This arm carries a dicing saw's alignment microscope from a moving column out over the wafer. Sizes run out from the column's face, sideways from the arm's middle, and up from its underside. Left and right are as the operator sees them, facing the column.
- Column: flat face up to 155 mm, with a 3 mm ledge at 0. M8 threads 45 mm to each side, 62 and 130 mm up.
- Focus block, 54 x 62 mm: stands 328 mm out, 44 mm right, 20 mm up. M4 threads in its foot, 44 x 22 mm apart.
- A lock plate screws on at 357 mm.
- The microscope hangs down past the arm, from 300 mm out, between 76 mm left and the middle.
- A 1.2 mm sheet cover screws to both sides.
- All this travels through a wall opening 155 mm wide, from 10 mm below to 191 mm up.
- Load: about 4 kg at the focus block. Bending under it: 0.01 mm at most.
- Spray. 100 a year.

Stiffness decides this arm. A flat floor 146 mm wide and 23 thick would bend 40 × 328³ / (3 × 70,000 × 148,000) = 0.045 mm under the microscope, over four times too much. Side walls 8 to 11 mm thick make it about ten times as stiff, even at the front where they are lowest. They fall from 150 mm at the column to 75 mm, as the bending moment does.

At 100 a year, a sand casting in aluminium A356 saves milling this open trough out of a block. It has draft, and stock on the faces that are milled.

The rear flange is milled to 15 mm under four M8 screws, and its lower edge stands on the column's ledge. In front, only a tongue 60 mm wide and 20 thick goes on to 357 mm. The corner beside it stays free for the microscope. Four M4 screws come up through the tongue, with their heads sunk 5 mm. Its end has three M3 threads for the lock plate, and the sides have six for the cover.

The body is 146 mm wide, so the cover's sheet clears the wall by 3.3 mm on each side. The cover's screws need button heads, which are 1.65 mm high and leave 1.65 mm; cap heads, 3 mm high, would leave only 0.3 mm.

CAD program (CadQuery, mm):

```python
"""Microscope arm."""

import math
import cadquery as cq

LEFT, RIGHT = SIDES = (-1, 1)

CLEAR = {4: 4.5, 8: 9}
COUNTERBORE = {4: 8}
PITCH = {3: 0.5}
CORE = {3: 2.5}
DRILL_POINT = 118

ALLOY_STOCK = 3
ROOT = 5
ARM_LONG, ARM_HALF, ARM_FLOOR, ARM_HIGH, ARM_FLANGE, ARM_TONGUE, ARM_SHEET = 299, 73, 20, 187, 15, 357, 1.2
ARM_SEATS = [(y, z) for y in (-45, 45) for z in (62, 130)]
ARM_NOSE, ARM_WALL, ARM_RIB_Z = ARM_LONG - 2 * ARM_SHEET, 11, (75, 150)
ARM_COVER_SEATS = [(ARM_LONG - 11, 30), (ARM_LONG - 11, 62), (25, 62)]
FOCUS_X, FOCUS_Y = 328, 44
FOCUS_WIDE = 62
LOCK_PLATE = 5
LOCK_PLATE_SEATS = [(FOCUS_Y + y, ARM_FLOOR / 2) for y in (-22, 0, 22)]


def point(d):
    return d / 2 / math.tan(math.radians(DRILL_POINT / 2))


def tap(plane, seats, thread, screw):
    """Holes that are tapped two pitches past a screw of this length, and drilled two more."""
    core, tapped, drilled = CORE[thread], screw + 2 * PITCH[thread], screw + 4 * PITCH[thread]
    hole = (
        cq.Workplane("XZ")
        .polyline([
            (0, 0), (thread / 2, 0), (thread / 2, -tapped),
            (core / 2, -tapped), (core / 2, -drilled), (0, -drilled - point(core)),
        ])
        .close()
        .revolve(360, (0, 0), (0, 1))
        .val()
    )
    return cq.Workplane(plane).pushPoints(seats).eachpoint(lambda seat: hole.moved(seat), True)


low, high = ARM_RIB_Z
floor = ARM_FLOOR + ALLOY_STOCK
tongue = FOCUS_Y - FOCUS_WIDE / 2

# plan of the arm, with its tongue beside the nose
arm = (
    cq.Workplane("XY")
    .moveTo(0, -ARM_HALF)
    .lineTo(ARM_NOSE, -ARM_HALF)
    .lineTo(ARM_NOSE, tongue - 9.5)
    .tangentArcPoint((ARM_NOSE + 9.5, tongue), relative=False)
    .lineTo(ARM_TONGUE - 1.5, tongue)
    .tangentArcPoint((ARM_TONGUE, tongue + 1.5), relative=False)
    .lineTo(ARM_TONGUE, ARM_HALF)
    .lineTo(0, ARM_HALF)
    .close()
    .extrude(high)
)

# sloping top of the ribs
above = (
    cq.Workplane("XZ")
    .polyline([
        (ARM_FLANGE + 5, high), (ARM_NOSE + ALLOY_STOCK, low),
        (ARM_NOSE + ALLOY_STOCK, ARM_HIGH), (ARM_FLANGE + 5, ARM_HIGH),
    ])
    .close()
    .extrude(2 * ARM_HALF, both=True)
)
arm = arm.cut(above)

# top of the tongue
arm = arm.cut(
    cq.Workplane("XY", origin=(ARM_NOSE, 0, ARM_FLOOR))
    .box(ARM_TONGUE - ARM_NOSE + 10, 2 * ARM_HALF + 20, ARM_HIGH - ARM_FLOOR, centered=(False, True, False))
)

# cast hollow, drafted toward the floor and open at the nose
rear, front = ARM_FLANGE + 2, 2 * ARM_LONG
hollow = (
    cq.Workplane("XY", origin=((rear + front) / 2, 0, -high))
    .placeSketch(cq.Sketch().rect(front - rear, 2 * (ARM_HALF - ARM_WALL + 3)).vertices().fillet(10))
    .extrude(high - floor, taper=1.5)
    .faces(">Z")
    .edges()
    .fillet(ROOT)
    .rotate((0, 0, 0), (1, 0, 0), 180)
)
arm = arm.cut(hollow)

ARM_RECESS_FLOOR = 53  # a flat for the screw heads
recess = (
    cq.Workplane("XY", origin=((ARM_FLANGE + 60) / 2, 0, ARM_RECESS_FLOOR))
    .rect(60 - ARM_FLANGE, 2 * (ARM_HALF - ARM_WALL))
    .extrude(ARM_HIGH - ARM_RECESS_FLOOR)
    .edges("|Z")
    .fillet(9.5)
)
arm = arm.cut(recess)

# screws up into the focus foot, sunk in the underside
underside = cq.Plane(origin=(FOCUS_X, FOCUS_Y, 0), xDir=(1, 0, 0), normal=(0, 0, -1))
arm = (
    arm.copyWorkplane(cq.Workplane(underside))
    .rarray(44, 22, 2, 2)
    .cboreHole(CLEAR[4], COUNTERBORE[4], 5)
)

# lock plate on the tip of the tongue
arm = arm.cut(tap(cq.Plane.named("YZ", origin=(ARM_TONGUE + LOCK_PLATE, 0, 0)), LOCK_PLATE_SEATS, 3, 12))

# screws through the flange
arm = (
    arm.copyWorkplane(cq.Workplane("YZ", origin=(ARM_FLANGE, 0, 0)))
    .pushPoints(ARM_SEATS)
    .hole(CLEAR[8], ARM_FLANGE)
)

# covers on both sides
for s in SIDES:
    side = cq.Plane(origin=(0, s * (ARM_HALF + ARM_SHEET), 0), xDir=(1, 0, 0), normal=(0, s, 0))
    arm = arm.cut(tap(side, [(x, -s * z) for x, z in ARM_COVER_SEATS], 3, 6))

result = arm
```
